The upper arm of a food robot is a hollow blade; its other pieces are stainless steel. This piece closes its underside.

What it meets:
- A hub, 70 mm in diameter, at the driven end.
- A cross tube, 22 mm in diameter, with its axis parallel to the hub's and 220 mm away. The middle of the blade lies 27 mm further out along the axes here than at the hub.
- Two side sheets between them, 42 mm over their outer faces, measured along the axes. Their lower edges follow the straight line that touches hub and tube from below.

The drive puts up to 250 Nm into the hub. A curved sheet on the upper side takes the opposite pull. The blade must end up watertight, with no ledge outside, under daily caustic foam and hot jets. 100 a year.

The line under hub and tube is straight, so this can stay a flat sheet: laser cut 316 with no bending, ready to weld to the parts around it.

It works as the lower flange of a box. At the hub the two flanges stand about 71.5 mm apart, so 250 Nm pulls with 250 / 0.0715 = 3.5 kN. Over 42 × 1.5 mm that is 56 MPa, against some 205 MPa yield, even if the side sheets took nothing. Thus 1.5 mm is enough, and it keeps the swinging arm light.

The outline is a parallelogram 222.7 mm long. The tangent line itself measures 218.7 mm, and 2 mm more at each end laps onto the hub and the tube for the weld. The far end is shifted 27.2 mm sideways to follow the arm outward. A width of 42 mm brings the edges flush with the side sheets, so no ledge is left along them.

CAD program (OpenSCAD, mm):

```openscad
// Blade belly, drawn flat: the origin is the middle of its hub end, at half its thickness; x runs to the cross tube, y outward along the axes.

$fn = 96;

UPPER_ARM = 220;
FOREARM_Z = 77;  // middle of the blade at the cross tube, as BLADE_Z is at the hub
HUB_D = 70;
BLADE_W = 42;
BLADE_Z = 50;
BLADE_T = 1.5;
BLADE_LAP = 2;
CROSS_D = 22;

SKEW = atan((FOREARM_Z - BLADE_Z) / UPPER_ARM);
TAPER = asin((HUB_D - CROSS_D) / 2 / UPPER_ARM);

// A blade strip's outline: its far end lies further out by shift.
module strip(length, shift) {
    polygon([
        [0, -BLADE_W / 2],
        [length, shift - BLADE_W / 2],
        [length, shift + BLADE_W / 2],
        [0, BLADE_W / 2]
    ]);
}

length = UPPER_ARM * cos(TAPER) + 2 * BLADE_LAP;

linear_extrude(height = BLADE_T, center = true)
    strip(length, length * cos(TAPER) * tan(SKEW));
```
